- A soft ring that ends an air cylinder's stroke; one sits on each side of the piston, so 8,000 are needed a year.
- Each sits on a neck 7.4 mm in diameter and 1.1 mm wide. The rear one has to be pushed over an 8 mm hub to get there.
- Each lies in a recess 15 mm wide and 0.5 mm deep, in the piston or in the cover. Metal meets metal when the ring is squeezed down to that depth.
- The front ring strikes a flat wall with a 9.6 mm opening in its middle.
- Every stop brings about 0.06 J at 500 mm/s, and then up to 220 N of steady push.
- Air must get under a seated ring, or the piston starts with only part of its force.
- Surroundings: grease, and -10 to 70 °C.

The ring has to stretch over the hub, take repeated blows and live in grease. Urethane (TPU) of 90 Shore A suits all three. Punching it from sheet would be cheap but can't form air notches, so it is injection moulded.

At 1 mm thick it stands 0.5 mm above its recess. I estimate that a stop uses 0.2 to 0.3 mm of that, to be tested. The outside is 14 mm, which leaves 0.5 mm all round for the rubber to bulge.

One notch, 0.3 mm deep, runs right across each face and carries air to the middle. The two notches cross at right angles, so they don't thin the ring at the same place, and 0.7 mm remains under each.

The mould parts in the ring's middle plane, with 5 degrees of draft both ways. Both faces are therefore alike, and the ring can't be fitted the wrong way round.

CAD program (CadQuery, mm):

```python
"""Bumper. Alike on both faces, parted at z = 0"""

import math
import cadquery as cq

EDGE = 0.2  # broken edges
BUMPER_D = 14
BUMPER_THICKNESS = 1
BUMPER_DRAFT = 5
NECK_D = 7.4  # of rod and hub, where a bumper sits
NOTCH_WIDTH = 1.2  # lets air under a seated bumper
NOTCH_DEPTH = 0.3

half = BUMPER_THICKNESS / 2
lean = half * math.tan(math.radians(BUMPER_DRAFT))
section = (
    cq.Sketch()
    .polygon([
        (NECK_D / 2, 0), (NECK_D / 2 + lean, -half), (BUMPER_D / 2 - lean, -half),
        (BUMPER_D / 2, 0), (BUMPER_D / 2 - lean, half), (NECK_D / 2 + lean, half),
        (NECK_D / 2, 0),
    ])
    .vertices(">Y or <Y")
    .fillet(EDGE)
)
bumper = cq.Workplane("XZ").placeSketch(section).revolve(360, (0, 0, 0), (0, 1, 0))

# Air notches, crossed on the two faces
for side in (1, -1):
    notch = (
        cq.Workplane(cq.Plane(origin=(0, 0, 0), xDir=(1, side, 0), normal=(side, -1, 0)))
        .center(0, side * (half - NOTCH_DEPTH + NOTCH_WIDTH / 2))
        .circle(NOTCH_WIDTH / 2)
        .extrude(BUMPER_D, both=True)
    )
    bumper = bumper.cut(notch)

result = bumper
```
